A sensor boom of about 80 g hinges on the steered axle of a robot car, and this is the hinge's fixed half. From the middle of the hinge axis, x is forward, y left and z up. Two motor plates offer tabs with their tops at z -2, x -14.5 to -2.5, y 18 to 44.5 on each side, with M3 holes at x -8.5, y ±22.5 and ±37.5; the part should also tie these plates together. The pin is 2 mm across. The boom's knuckles take y 15.7 to 23.7 on each side, and its flat underside passes 1 mm above the axis. The boom normally points 5° down and must stop after falling 15° more. A slope sensor stands on z -1, centred at (13, -42), with an M2 hole at (19.5, -42). Two a year.

One flat piece can do all four jobs: tie, hinge, stop and sensor bracket. It is cut by laser from 1 mm C260 brass, which curls tightly without cracking.

The strip is 12 mm wide and 94 mm long, so it spans both tabs and takes all four M3 screws. Lying on tabs at z -2, its top is at z -1, just where a 2 mm pin rests. The knuckles can therefore curl straight up from the sheet, at y 24 to 32 on each side. That leaves 0.3 mm beside the boom's knuckles. They are squeezed onto the pin, so the pin stays put and the boom turns on it.

A tongue 15 mm wide reaches forward to x 5.7. At 20° below level the boom's underside meets its tip: (1.015 + cos 20°) / sin 20° = 5.7 mm.

At the right, a 7 mm arm runs out to x 23 to carry the slope sensor.

CAD program (build123d, mm):

```python
"""Hinge strip. The fixed leaf. Its tongue stops the boom's fall."""

import math
from build123d import *

PITCH_RANGE = 15  # boom, each way
SIDES = (-1, 1)  # right, left
CLEAR = {2: 2.4, 2.5: 2.9, 2.6: 2.9, 3: 3.4}  # clearance holes
HINGE_PIN = 2
LEAF_T = 1
CURL = 285
KNUCKLE_BORE = 2.03  # the boom's knuckles are curled tight and reamed, so that the boom doesn't shake sideways
STRIP, STRIP_HALF, STRIP_SCREW_Y = (-14.5, -2.5), 47, (22.5, 37.5)
FIXED_KNUCKLE = (24, 32)
TONGUE_W = 15
LEAF_UNDER = KNUCKLE_BORE / 2
SLOPE_SENSOR_AT, SLOPE_SENSOR_SIZE, SLOPE_EAR = (13, -42), (8, 11, 6), 6.5
BOOM_SLOPE = 5


def flat(points, corner=0):
    with BuildSketch() as sketch:
        with BuildLine():
            Polyline(*points, close=True)
        make_face()
        if corner:
            fillet(sketch.vertices(), corner)
    face = sketch.sketch.face()
    return face if face.normal_at().Z > 0 else -face


def span(xs, ys):
    """A rectangle between two x and two y."""
    return flat([(xs[0], ys[0]), (xs[1], ys[0]), (xs[1], ys[1]), (xs[0], ys[1])])


def elbow(centre, radius, thickness, start, turn):
    """The section of a bend in sheet."""
    with BuildSketch() as sketch:
        with BuildLine():
            inner, outer = (CenterArc(centre, r, start, turn) for r in (radius, radius + thickness))
            Line(inner @ 0, outer @ 0)
            Line(inner @ 1, outer @ 1)
        make_face()
    return sketch.sketch


def along(y):
    """A sketch plane at y whose own x and y are the car's x and z; it faces -y."""
    return Plane.XZ.offset(-y)


STRIP_SCREWS = [(sum(STRIP) / 2, s * y) for s in SIDES for y in STRIP_SCREW_Y]
SLOPE_SCREW = (SLOPE_SENSOR_AT[0] + SLOPE_EAR, SLOPE_SENSOR_AT[1])

pin_r, fall = HINGE_PIN / 2, math.radians(PITCH_RANGE + BOOM_SLOPE)
tongue = (LEAF_UNDER + pin_r * math.cos(fall)) / math.sin(fall)
arm_y, arm_w = SLOPE_SENSOR_AT[1], SLOPE_SENSOR_SIZE[1] - 4
with BuildPart() as strip:
    with BuildSketch(Plane.XY.offset(-pin_r - LEAF_T)) as plan:
        add(span(STRIP, (-STRIP_HALF, STRIP_HALF)))
        add(span((STRIP[1], SLOPE_SCREW[0] + 3.5), (arm_y - arm_w / 2, arm_y + arm_w / 2)))
        fillet(plan.vertices().filter_by(lambda v: abs(v.Y) == STRIP_HALF or v.X > 0), 1)
        add(span((STRIP[1], tongue), (-TONGUE_W / 2, TONGUE_W / 2)))
        for s in SIDES:
            add(span((STRIP[1], 0), [s * y for y in FIXED_KNUCKLE]))
        with Locations(*STRIP_SCREWS):
            Circle(CLEAR[3] / 2, mode=Mode.SUBTRACT)
        with Locations(SLOPE_SCREW):
            Circle(CLEAR[2] / 2, mode=Mode.SUBTRACT)
    extrude(amount=LEAF_T)
    for s in SIDES:
        extrude(along(s * FIXED_KNUCKLE[0]) * elbow((0, 0), pin_r, LEAF_T, -90, CURL), FIXED_KNUCKLE[1] - FIXED_KNUCKLE[0], dir=(0, s, 0))

result = strip.part
```
